A plastic conduit on the robot's side wall holds the control cable up, but is too soft to stand by itself. Design the stiffener inside it.

The conduit is 28.5 mm across outside, its bore is 23 mm, and two 6.2 mm leads share it, lying in line outward from the wall. It touches the wall, and its foot is 75 mm above the floor. Two M4 screws come through the wall at 88 and 128 mm height, with 5 mm spacers between the wall's outer face and the stiffener. The stiffener's upper end is to stand 380 mm above the floor, 24 mm further from the wall than its foot and leaning outward by 12°. A cable head forks over that end and is held by one M4 screw along the axis, which reaches 9.4 mm in.

The cable may pull with 15 N from any side, 365 mm above the floor. Indoor use; we build ten a year.

The bore sets the thickness. An 8 mm square rod, held towards the wall, leaves 12.75 mm for two leads that need 12.4. A 10 mm square pushed right against the bore would leave less than 12. Square bar also gives the spacers a flat seat and lets the head's fork stop it from turning.

The worst bending is at the upper screw: 15 N × 237 mm = 3.6 N m. The M4 hole leaves 42.7 mm³ of section modulus, so the stress is 83 N/mm². 6061-T6 aluminium yields at about 240.

The rod is sawn, then roll bent. It stays straight for 72 mm, past both screws, and then follows a radius of about 1,105 mm through 12°. That strains the outer fibres by only 0.36 %, so it has to be overbent to allow for springback. Two M4 threads go right through near the foot, and one 12 mm deep is tapped into the end.

The model, in CadQuery:

```python
"""Mast rod. The origin is the middle of its foot, 78 mm above the floor and 9 mm out from the wall; z is up, and -x points away from the wall."""

import math
import cadquery as cq


def sin(degrees):
    return math.sin(math.radians(degrees))


def cos(degrees):
    return math.cos(math.radians(degrees))


CORE, TAP_RUN = {2: 1.6, 3: 2.5, 4: 3.3, 6: 5, 8: 6.8}, 3  # tap drills, and how far they go past a blind thread
HALF_WIDTH = 98
MAST_D = 28.5
MAST_X = -HALF_WIDTH - MAST_D / 2
MAST_Z = 75
MAST_STRAIGHT, MAST_BEND_R = 75, 1100
ROD = 8
ROD_START = 3
ROD_BEND = 12
ROD_SCREW_Z = (88, 128)
ROD_SPACER_L = 5
ROD_X = -HALF_WIDTH - ROD_SPACER_L - ROD / 2
ROD_STRAIGHT, ROD_BEND_R = MAST_STRAIGHT - ROD_START, MAST_BEND_R + ROD_X - MAST_X
ROD_THREADS, ROD_END_THREAD = [z - MAST_Z - ROD_START for z in ROD_SCREW_Z], 12


def blind_thread(plane, d, depth):
    """The cutter for a tapped hole, down from the plane."""
    thread = cq.Workplane(plane).circle(d / 2).extrude(-depth)
    core = cq.Workplane(plane).circle(CORE[d] / 2).extrude(-(depth + TAP_RUN))
    return thread.union(core)


def bend_point(x, lean):
    """The (x, z) of a point in the bend, x out from the rod's centre line."""
    r = ROD_BEND_R + x
    return r * cos(lean) - ROD_BEND_R, ROD_STRAIGHT + r * sin(lean)


tip_x, tip_z = bend_point(0, ROD_BEND)
ROD_TIP = cq.Plane(
    origin=(tip_x, 0, tip_z),
    xDir=(cos(ROD_BEND), 0, sin(ROD_BEND)),
    normal=(-sin(ROD_BEND), 0, cos(ROD_BEND)),
)

rod = (
    cq.Workplane("XZ")
    .moveTo(-ROD / 2, 0)
    .lineTo(ROD / 2, 0)
    .lineTo(ROD / 2, ROD_STRAIGHT)
    .threePointArc(bend_point(ROD / 2, ROD_BEND / 2), bend_point(ROD / 2, ROD_BEND))
    .lineTo(*bend_point(-ROD / 2, ROD_BEND))
    .threePointArc(bend_point(-ROD / 2, ROD_BEND / 2), (-ROD / 2, ROD_STRAIGHT))
    .close()
    .extrude(ROD / 2, both=True)
)
cross_holes = (
    cq.Workplane("YZ")
    .pushPoints([(0, z) for z in ROD_THREADS])
    .circle(4 / 2)
    .extrude(ROD, both=True)
)
rod = rod.cut(cross_holes).cut(blind_thread(ROD_TIP, 4, ROD_END_THREAD))

result = rod
```
